Design the sprung gate of an outdoor snap hook, 100,000 a year, which swings 40° inward and, when shut, carries up to 550 N along its length from pivot to nose. From the pivot axis, with X toward the nose and Y inward, a 3.2 mm thick tongue of 4.5 mm radius turns on a 3 mm headed rivet, and has a shoulder 4.4 mm behind the axis, square to a line at 15° to X; a spring 4.5 mm in diameter lies from X 8 to X 25 at Y 0.7, behind a plunger 4.5 mm wide. The nose is 8 mm round and ends at X 28, with a 2.8 mm slot whose floor is at Y 0.6 and whose sides flare by 30° each from Y 1.2 inward to gather the gate, leading into a cross notch with its bearing face at X 31.3, up to Y 2.2, and a floor that rises at 48° from X 31.3, Y −0.3.

An 8 mm S355 bar matches the nose and has room for the spring. Sawn rod, straight-through press cuts, one drilled bore and a reamed 3.1 mm rivet hole make the whole shape.

The bore is 4.9 mm and leaves a 0.85 mm wall on the inner side. It also runs through the fork, where it thins the 1.7 mm cheeks to 0.95 mm. The rivet still bears at only about 275 / (3 × 0.95) = 96 MPa there. Flats 6.8 mm apart seat the rivet's heads. The fork's end has a 4 mm radius to clear the shoulder, and a 25° bevel that comes parallel to it at full swing.

At the nose, a 2.4 mm neck rests on the slot's floor. The head behind it starts at X 31.45, which gives 0.15 mm of play before it takes load, and its underside follows the notch at 48°. The end face leans back 4°, so its outer corner swings clear of the nose.

The part in CadQuery (millimetres):

```python
"""Gate."""

from math import cos, radians, sin, tan
import cadquery as cq


def polar(length, angle):
    return cq.Vector(length * cos(radians(angle)), length * sin(radians(angle)))


ROD, TRIM = 8, 1  # the cut rod is this much too long at a trimmed end
NOSE_X = 28
RIVET_HOLE = 3.1
GRIP, LAND = 6.8, 4.8  # across and along the flats that the rivet's heads sit on
FORK, FORK_R, FORK_X, FORK_HEEL, FORK_BEVEL = 3.4, 4, 5, 50, 25  # the cheeks guide the key to within 0.9 sideways
SEAM, SEAM_RELIEF = 0.4, 4  # room for the gate's outer corner to swing past the nose
NOTCH = cq.Vector(31.3, -0.3)
RAMP_ANGLE = 48
KEY_TIP, KEY_Y, KEY_HEEL, KEY_PLAY = 34.4, 0.6, 0.35, 0.15  # the play closes at about 400 N, and the gate then shares the pull
NECK, KEY_R = 2.4, 0.4  # the neck on the slot's floor is the shut stop
KEY_X = NOTCH.x + KEY_PLAY
GATE_END = NOSE_X - SEAM
BORE, BORE_Y, DRILL_POINT = 4.9, 0.7, 118
SPRING_D = 4.5
SPRING_X = 8
SPRING_FITTED = 17
SPRING_TOP = cq.Vector(SPRING_X + SPRING_FITTED, BORE_Y)
POINT_SLOPE = 1 / tan(radians(DRILL_POINT / 2))
BORE_TIP = SPRING_TOP.x + SPRING_D / 2 * POINT_SLOPE


def side_outline():
    """From the outer side round the rivet, along the bevel that lets the gate swing,
    and back along the ramp, underside and seam of the key."""
    under, bevel = polar(FORK_R, -90 - FORK_HEEL), polar(FORK_R, 180 - FORK_BEVEL)
    root, heel = cq.Vector(GATE_END, KEY_Y), cq.Vector(KEY_X + KEY_HEEL, KEY_Y)
    return (
        cq.Workplane("XY")
        .moveTo(under.x, under.y)
        .threePointArc(polar(FORK_R, 180), bevel)
        .polyline(
            [
                bevel + polar(4, 90 - FORK_BEVEL),
                heel + polar(6, RAMP_ANGLE),
                heel,
                root,
                root - polar(6, 90 - SEAM_RELIEF),
                under + polar(3, -FORK_HEEL),
            ],
            includeCurrent=True,
        )
        .close()
    )


# side outline
side = (
    side_outline()
    .extrude(ROD, both=True)
    .edges(cq.selectors.NearestToPointSelector((GATE_END, KEY_Y, 0)))
    .fillet(KEY_R)
)

# neck of the key
neck = (
    cq.Workplane("XY")
    .pushPoints([(GATE_END, 0, (NECK + ROD) / 2), (GATE_END, 0, -(NECK + ROD) / 2)])
    .box(KEY_X - GATE_END, 2 * ROD, ROD, centered=(False, True, True))
)

# slot of the fork
slot = cq.Workplane("XY", origin=(FORK_X - 2 * ROD, 0, 0)).box(
    2 * ROD, 2 * ROD, FORK, centered=(False, True, True)
)

# flats for the rivet's heads
flats = (
    cq.Workplane("XY")
    .pushPoints([(0, 0, (GRIP + ROD) / 2), (0, 0, -(GRIP + ROD) / 2)])
    .box(LAND, ROD, ROD)
)

# bore for the spring
bore = (
    cq.Workplane("XY", origin=(BORE_TIP, BORE_Y, 0))
    .polyline([(0, 0), (-BORE / 2 * POINT_SLOPE, BORE / 2), (-KEY_TIP, BORE / 2), (-KEY_TIP, 0)])
    .close()
    .revolve(360, (0, 0, 0), (1, 0, 0))
)

rivet_hole = cq.Workplane("XY").circle(RIVET_HOLE / 2).extrude(ROD, both=True)

result = (
    cq.Workplane("YZ", origin=(KEY_TIP, 0, 0))
    .circle(ROD / 2)
    .extrude(-KEY_TIP - FORK_R - TRIM)
    .intersect(side)
    .cut(neck)
    .cut(slot)
    .cut(flats)
    .cut(bore)
    .cut(rivet_hole)
)
```
